In a jig for crushing mortar, a tempered steel plunger slides about 8 mm down and back at every test, 14 mm at most, and this bush keeps it upright. The stem is 29.9 mm in diameter, undercut over its lowest 3 mm, and its shoulder stops against the underside of the jig's bridge. Heights are from that underside. The bridge has a 35 mm hole, to H6, up to 10 mm; above that a 48 mm well opens. A coil spring of 36 mm inside diameter stands on the well's floor. At full travel a moving cover comes down to 30 mm above the underside. The 300 kN test force passes down the stem, not through the bush, which sees only side forces. Fine sand is about. One per jig, 300 a year.

Phosphor bronze runs well against a tempered steel stem and can be pressed in without a screw. The bush is turned from tube, with bore and outside in one chucking so that they are concentric.

The outside is 35.06 mm for the 35 mm hole. Pressing closes the 30 mm bore by about 0.06 mm where the bridge grips it, which leaves 0.04 mm of play on the stem there and 0.1 mm above.

The hole is only 10 mm long, and with the stem's undercut it would guide about 6.5 mm at rest. The bush is therefore 28 mm long and stands up inside the spring, with 0.47 mm to spare all round. It guides 24.5 mm at rest, so the plunger can lean by the mean play, 0.07 / 24.5 or about 0.16 degrees, instead of 0.04 / 6.5 or 0.35 degrees. Its top stays 2 mm below the cover at full travel. All edges have 0.5 mm chamfers, for pressing in and for entering the stem.

CAD program (CadQuery, mm):

```python
"""Guide bush."""

import cadquery as cq

JIG_H = 127
JIG_BRIDGE = 99
STEM_D = 30
BUSH_D = 35
BUSH_FIT = BUSH_D + 0.06

result = (
    cq.Workplane("XY")
    .circle(BUSH_FIT / 2)
    .circle(STEM_D / 2)
    .extrude(JIG_H - JIG_BRIDGE)
    .edges("%CIRCLE")
    .chamfer(0.5)
)
```
